Design the front half of one pole's arc housing for a 690 V air circuit breaker, 4,000 a year. Measured from the pole's centreline (x), its front (y) and the breaker's feet (z), in mm, it stands on a base at z=13 and meets the rear half, with its 2.5 mm tongue at x=±121.75 and z=72, at y=80, where contact carriers pivot on 8 mm pins at z=120; sleeved bolts, M10 at x=0, z=162.5/330 and M6 at x=±118, z=150/164/292/306 (each pair screwed into a 13×27×6.35 steel plate at the front), plus M6 at x=±100, z=30, hold both against 10 bar of arc gas and 16 kN from the carriers. At each cell, x=±63, paired links pass forward at z=167–210 through a sliding 36×74 shutter, two 23×24 rubber buffers sit 37.5 either side at z=213 and a 91 mm chute hangs from a lid at z=360, whose lip, 4.2 thick and 5 deep, runs 53 either side and along y=6, where M5 screws hold it 30 either side, while a shaft bearing takes M8 at x=0, z=185/245 and wiring crosses the front below z=84, where each cell's sensor lead comes through from the rear at z=57.

This half must contain hot gas, insulate live contacts and carry a shaft bearing. It is pressed in SMC, which insulates and stays stiff when hot, and both cells open toward the joint with 0.6° of draft so that one core forms them.

Each cell is 104 wide and 284 high, so the gas parts the halves with 2 × 104 × 284 × 1 MPa = 59 kN; the carriers make it 75 kN. The outer walls are therefore 10.8 mm thick at the joint, with ribs 5 mm deep inside. The front wall is 12 mm, with panels sunk 4 mm between outside ribs.

The wall between the cells is 22 mm thick to take the M10 bolts. Clear of them it is cored 9 mm wide, since a solid block would cure slowly. A groove, 2.9 mm wide up the sides, takes the tongue and makes the gas turn corners. Saddles at the joint trap the pivot pins, rims 4 mm high locate the buffers, and the lower front is set back 66 mm for the wiring.

CAD program (CadQuery, mm):

```python
"""Front case."""

import math
import cadquery as cq


def about(x, z, wide, high):
    return x - wide / 2, x + wide / 2, z - high / 2, z + high / 2


def grown(rect, by):
    return rect[0] - by, rect[1] + by, rect[2] - by, rect[3] + by


def slope(angle):
    return math.tan(math.radians(angle))


SHEET = 3.04
LEVER_T = 6.35
DRAFT = 1
DEEP_DRAFT = 0.6
INSERTS = {5: (8, 14), 6: (10, 14), 8: (14, 23)}  # self-tapping, of steel: across, long
INSERT_PILOTS, CHIP_ROOM = {5: 7.2, 6: 9, 8: 12.7}, 3
SIDES = (-1, 1)
TOP = 377
REAR_Y = 134
BASE_Z = 10
BASE_TOP = BASE_Z + SHEET
STRAP_STUD = (115, 330)
CELL_PITCH = 126
PAIR_X = [s * CELL_PITCH / 2 for s in SIDES]
CASE_HALF, CELL_HALF, PLINTH_HALF, CASE_Z, CASE_WALL = 125.8, 52, 57.5, (BASE_TOP, 360), 5
SPLIT_Y = 80
FRONT_WALL_Y = 12
REAR_WALL_Y = 122
RECESS = (66, 84)
PLINTH_TOP = 67
CELL_FLOOR_Z = 76
BOSS_D = 16
RIB_X, HAUNCH, RIBS_Z = 47, 2.5, [(136, 172), (244, 256), (284, 314), (346, 362)]  # along both side walls of a cell
PANEL_X, PANEL_DEEP = (2.5, 44), 4  # between the outside ribs
FRONT_PANELS_Z = [(114, 135), (141, 160), (216, 238), (244, 266), (294, 312), (318, 336)]
CORE_W, CORES_Z = 9, [(82, 111), (116, 149), (176, 193), (198, 232), (237, 257), (262, 288), (293, 317), (342, 350)]  # in the wall between the cells
TONGUE_X, TONGUE_Z, TONGUE_T, TONGUE_HIGH, GROOVE_PLAY = 123, (70.75, 357), 2.5, 5, 0.2
TIE_TOP, TIE_MIDDLE, TIE_FEET = (0, STRAP_STUD[1]), (0, 162.5), [(-100, 30), (100, 30)]
TIE_PLATES = [(s * 118, z) for s in SIDES for z in (157, 299)]
TIE_PLATE = (13, 27)
RIM_PAIR = 14
CENTRE_TIES, RIM_TIES = [TIE_MIDDLE, TIE_TOP], [(x, z + s * RIM_PAIR / 2) for x, z in TIE_PLATES for s in SIDES]
CENTRE_SLEEVE = (14.287, 14.5, 99.5)
RIM_SLEEVE = (9.525, 9.6, 93.2)
LINK_WINDOW, SADDLE_X, SADDLE_HIGH = (188, 22, 46), 51, 22  # the carrier runs 0.6 clear of each saddle
SHUTTER = (36, 74)
SHUTTER_T = 2
SHUTTER_LIPS_Z, LIP_X, LIP_HIGH, LIP_T, LIP_PLAY = (174, 202), (15, 22), 10, 2.5, 0.4
BUFFER, BUFFER_RIM = (26, 49, 201, 225), (2.5, 4)
PIVOT = (SPLIT_Y, 120)
PIVOT_PIN_D = 8
PIVOT_PIN_LONG = 14
CHEEK_X = (40.7, 50)
LID_LIP, LID_LIP_T, LID_LIP_HIGH = (-53, 53, FRONT_WALL_Y / 2, (REAR_WALL_Y + REAR_Y) / 2), 4.2, 5  # its middle line
CHUTE_SCREWS = [(s * 30, y) for y in LID_LIP[2:] for s in SIDES]  # 10 bar in the cell pull on each with 2.6 kN
SENSOR_LEAD_Z = 57
SHAFT = (-52, 215)
BEARING_SCREW_Z = 30


def front(y=0):
    """Sketches on it are (x, z), and rise toward the operator."""
    return cq.Workplane("XZ", origin=(0, y, 0))


def side(x=0):
    return cq.Workplane("YZ", origin=(x, 0, 0))


def level(z=0):
    return cq.Workplane("XY", origin=(0, 0, z))


def rects(plane, *spans, r=0):
    sketches = []
    for left, right, bottom, top in spans:
        sketch = cq.Sketch().rect(abs(right - left), abs(top - bottom))
        if r:
            sketch = sketch.vertices().fillet(r)
        sketches.append(sketch.moved(cq.Location(cq.Vector((left + right) / 2, (bottom + top) / 2, 0))))
    return plane.placeSketch(*sketches)


def discs(plane, d, *centres):
    return plane.pushPoints(list(centres)).circle(d / 2)


def drafted(sketch, amount, angle=DRAFT):
    """An extrusion that narrows as it goes."""
    return sketch.extrude(amount, taper=angle)


def cell_rooms(half, bottom, top):
    return [(x - half, x + half, bottom, top) for x in PAIR_X]


def in_both_cells(places):
    return [(cell + x, other) for cell in PAIR_X for x, other in places]


def beside_links(*spans):
    """These rectangles on both sides of each cell's middle."""
    return [(x + s * left, x + s * right, low, high) for x in PAIR_X for s in SIDES for left, right, low, high in spans]


def insert_seats(plane, d, way, *centres):
    return discs(plane, INSERT_PILOTS[d], *centres).extrude(way * (INSERTS[d][1] + CHIP_ROOM))


wall_y = RECESS[0] + CASE_WALL
bearing = [(0, SHAFT[1] + s * BEARING_SCREW_Z) for s in SIDES]


def cell_hollows():
    """The two cells, and the cores in the wall between them; those in line with an insert stop short of it."""
    cores = [(-CORE_W / 2, CORE_W / 2, *span) for span in CORES_Z]
    short = [core for core in cores if any(core[2] < z < core[3] for _, z in bearing)]
    long = [core for core in cores if core not in short]
    floor_z = RECESS[1] + CASE_WALL
    profile = (
        side()
        .polyline([(SPLIT_Y, 0), (wall_y, 0), (wall_y, floor_z), (FRONT_WALL_Y, floor_z + 1), (FRONT_WALL_Y, TOP), (SPLIT_Y, TOP)])
        .close()
        .extrude(CASE_HALF, both=True)
        .edges("|X")
        .edges(cq.selectors.BoxSelector((-1, FRONT_WALL_Y - 1, floor_z - 1), (1, wall_y + 1, floor_z + 2)))
        .fillet(2)
    )
    return (
        drafted(rects(front(SPLIT_Y), *cell_rooms(CELL_HALF, CELL_FLOOR_Z, TOP + 5), *long, r=3), SPLIT_Y, DEEP_DRAFT)
        .union(drafted(rects(front(SPLIT_Y), *short, r=3), SPLIT_Y - (INSERTS[8][1] + CHIP_ROOM + 9), DEEP_DRAFT))
        .intersect(profile)
    )


def lid_groove():
    """Round a cell, on the line of the lid's screws, which stand in its gaps."""
    deep, half = LID_LIP_HIGH + GROOVE_PLAY, LID_LIP_T / 2 + GROOVE_PLAY
    lean = deep * slope(DRAFT)
    seat, bottom = level(CASE_Z[1]), level(CASE_Z[1] - deep)
    gaps = [about(x, y, 14 - 2 * GROOVE_PLAY + 2 * lean, 3 * half) for x, y in CHUTE_SCREWS]
    return (
        drafted(rects(seat, grown(LID_LIP, half), r=4 + half), -deep)
        .cut(drafted(rects(bottom, grown(LID_LIP, lean - half), r=4 - half + lean), deep))
        .cut(drafted(rects(bottom, *gaps), deep))
    )


def case_half():
    """The block from the joint to the front, less its two cells. Saddles trap the carriers' pivot pins, ribs stiffen the side walls and carry the bolts,
    and the top is flat, with a groove for each lid."""
    lean = SPLIT_Y * slope(DEEP_DRAFT)
    saddle = (SADDLE_X - lean, CELL_HALF + 2, PIVOT[1] - SADDLE_HIGH / 2, PIVOT[1] + SADDLE_HIGH / 2)
    ribs = [grown((RIB_X, CELL_HALF + 1, *span), lean) for span in RIBS_Z]
    haunches = [(CELL_HALF, CELL_HALF + 2.5, RIBS_Z[0][1] - 10, CASE_Z[1] - 10), *((RIB_X, CELL_HALF + 2.5, *span) for span in RIBS_Z)]
    part = (
        drafted(rects(front(SPLIT_Y), (-CASE_HALF, CASE_HALF, CASE_Z[0], CASE_Z[1] + 8), r=2), SPLIT_Y, DEEP_DRAFT)
        .cut(cell_hollows())
        .union(drafted(rects(front(), *beside_links(saddle, *ribs)), -SPLIT_Y, DEEP_DRAFT))
        .union(drafted(rects(front(), grown(about(*TIE_TOP, CELL_PITCH - 2 * RIB_X - 4, 20), lean), r=2), -SPLIT_Y, DEEP_DRAFT))
    )
    for haunch in haunches:
        part = part.union(drafted(rects(front(FRONT_WALL_Y), *beside_links(grown(haunch, HAUNCH))), -HAUNCH, 45))
    part = part.cut(level(CASE_Z[1]).rect(4 * CASE_HALF, 4 * SPLIT_Y).extrude(20))
    groove = lid_groove()
    for x in PAIR_X:
        part = part.cut(groove.translate((x, 0, 0)))
        part = part.cut(discs(side(x), PIVOT_PIN_D + 0.2, PIVOT).extrude(CHEEK_X[0] + PIVOT_PIN_LONG + 1, both=True))
    return part


def tongue_grooves():
    """Up both outer walls, from bolts to bolts, and along the floor: they lock the walls together and keep arc gas in.
    The grooves are longer downward, since the front case comes in along the sloping links."""
    ends = [TONGUE_Z[0], *(z + s * RIM_PAIR for _, z in TIE_PLATES[:2] for s in SIDES), TONGUE_Z[1]]
    runs = [(x, x + TONGUE_T, low, high) for x in (-TONGUE_X, TONGUE_X - TONGUE_T) for low, high in zip(ends[::2], ends[1::2])]
    floor = (-TONGUE_X, TONGUE_X, TONGUE_Z[0], TONGUE_Z[0] + TONGUE_T)
    walls, along = [
        [grown((left, right, low - 5 * GROOVE_PLAY, high), GROOVE_PLAY) for left, right, low, high in group]
        for group in (runs, [floor])
    ]
    deep = TONGUE_HIGH + GROOVE_PLAY
    return drafted(rects(front(SPLIT_Y), *walls), deep).union(drafted(rects(front(SPLIT_Y), *along), deep))


def rim_seats(plane):
    """Notches in the case's edges, for the tie plates in front."""
    return rects(plane, *[grown(about(x + math.copysign(3, x), z, TIE_PLATE[0] + 6, TIE_PLATE[1]), 0.3) for x, z in TIE_PLATES], r=2)


def panels(plane, rows):
    return rects(plane, *beside_links(*[(*PANEL_X, *row) for row in rows]), r=3)


def plinth_rooms():
    return rects(front(SPLIT_Y), *cell_rooms(PLINTH_HALF, CASE_Z[0] + CASE_WALL, PLINTH_TOP), r=3)


def lip_cores():
    """They reach through the front wall and form the undersides of the shutter's lips; the shutter covers their holes."""
    spans = [(LIP_X[0] - 1, SHUTTER[0] / 2 + LIP_PLAY, z - LIP_HIGH / 2 - 1, z + LIP_HIGH / 2 + 1) for z in SHUTTER_LIPS_Z]
    return drafted(rects(front(), *beside_links(*spans)), -FRONT_WALL_Y - SHUTTER_T - LIP_PLAY)


rim, rim_high = BUFFER_RIM
lips = [(*LIP_X, z - LIP_HIGH / 2, z + LIP_HIGH / 2) for z in SHUTTER_LIPS_Z]

part = (
    case_half()
    .cut(drafted(rects(front(), (-2 * CASE_HALF, 2 * CASE_HALF, 0, RECESS[1])), -RECESS[0], DEEP_DRAFT))
    .cut(drafted(plinth_rooms(), SPLIT_Y - wall_y))
    .union(drafted(discs(front(wall_y), BOSS_D + 2, *TIE_FEET), wall_y - SPLIT_Y))
    .cut(tongue_grooves())
    .cut(drafted(panels(front(), FRONT_PANELS_Z), -PANEL_DEEP, 3))
    .cut(drafted(rim_seats(front()), -LEVER_T))
    .cut(drafted(rects(front(), *[about(x, *LINK_WINDOW) for x in PAIR_X], r=3), -FRONT_WALL_Y))
)

# the shutter's lips and the buffers' rims, inside the front wall
part = (
    part.union(drafted(rects(front(FRONT_WALL_Y), *beside_links(*lips)), -SHUTTER_T - LIP_PLAY - LIP_T))
    .cut(lip_cores())
    .union(drafted(rects(front(FRONT_WALL_Y), *beside_links(grown((BUFFER[0], CELL_HALF, *BUFFER[2:]), rim)), r=2), -rim_high))
    .cut(drafted(rects(front(FRONT_WALL_Y + rim_high), *beside_links(grown(BUFFER, 0.3))), rim_high))
)

# holes for the sensors' leads, inserts and ties
part = (
    part.cut(drafted(discs(front(RECESS[0]), 12, *in_both_cells([(0, SENSOR_LEAD_Z)])), -CASE_WALL))
    .cut(insert_seats(front(), 8, -1, *bearing))
    .cut(insert_seats(front(SPLIT_Y), 6, 1, *TIE_FEET))
    .cut(discs(front(), CENTRE_SLEEVE[1], *CENTRE_TIES).extrude(2 * SPLIT_Y, both=True))
    .cut(discs(front(), RIM_SLEEVE[1], *RIM_TIES).extrude(2 * SPLIT_Y, both=True))
    .cut(insert_seats(level(CASE_Z[1]), 5, -1, *in_both_cells(CHUTE_SCREWS[:2])))
)

result = part
```
